In a 96-channel air-displacement pipettor one plate moves all the pistons together, and each must displace 300 µL within 36 mm of travel, with channels alike to well under 2 %. Taking the cylinder block's top as zero, an O-ring of 3.5 × 1.5 mm sits in a 6.1 mm gland from 0 to −1.7, the 4.2 mm bore ends at −49.5, and a cover plate above has 4 mm holes with funnels; the moving plate's underside travels from +9 to +55, and below it a retainer offers each piston a pocket 6.2 mm wide and 2.03 deep over a 4.2 mm hole. Seal friction is about 2 N, the piston must never leave its seal, and 19,200 are needed a year.

At 19,200 a year a heading tool pays. Turning from 5.5 mm bar would cut away about 60 % of the shank's stock. So the head is upset on 304 wire, then the shank and both faces of the head are ground and the shank is polished for the seal.

- **Diameter:** 3.5 mm suits the ring, squeezes it by 13 % and displaces 9.62 µL a millimetre, so 300 µL takes 31 mm. Ground to h7, pistons differ by at most 0.7 % in area.
- **Length:** 58 mm. At the bottom the end stays 0.5 mm off the bore's floor. At the top the full diameter still reaches 0.5 mm below the gland.
- **Head:** 5.5 × 2 mm, which leaves 0.03 mm of end play and 0.35 mm of float all round, so each piston centres in its own seal.
- **End:** coned to 2.9 mm over 0.8 mm, to enter the ring without cutting it.

The part in build123d (millimetres):

```python
"""Piston."""

from build123d import *

PISTON_D = 3.5
PISTON_L = 58
PISTON_HEAD_D = 5.5
PISTON_HEAD_H = 2
EDGE = 0.3


def piston_profile(stock=0):
    """From the tip to the top of the head, which is the origin; the tip is coned to pass the seal."""
    r, head, under = PISTON_D / 2 + stock, PISTON_HEAD_D / 2, -PISTON_HEAD_H - stock
    return (0, -PISTON_L), (r - 0.3, -PISTON_L), (r, 0.8 - PISTON_L), (r, under), (head, under), (head, stock - EDGE), (head - EDGE, stock), (0, stock)


with BuildPart() as part:
    with BuildSketch(Plane.XZ):
        Polygon(*piston_profile(), align=None)
    revolve(axis=Axis.Z)

result = part.part
```
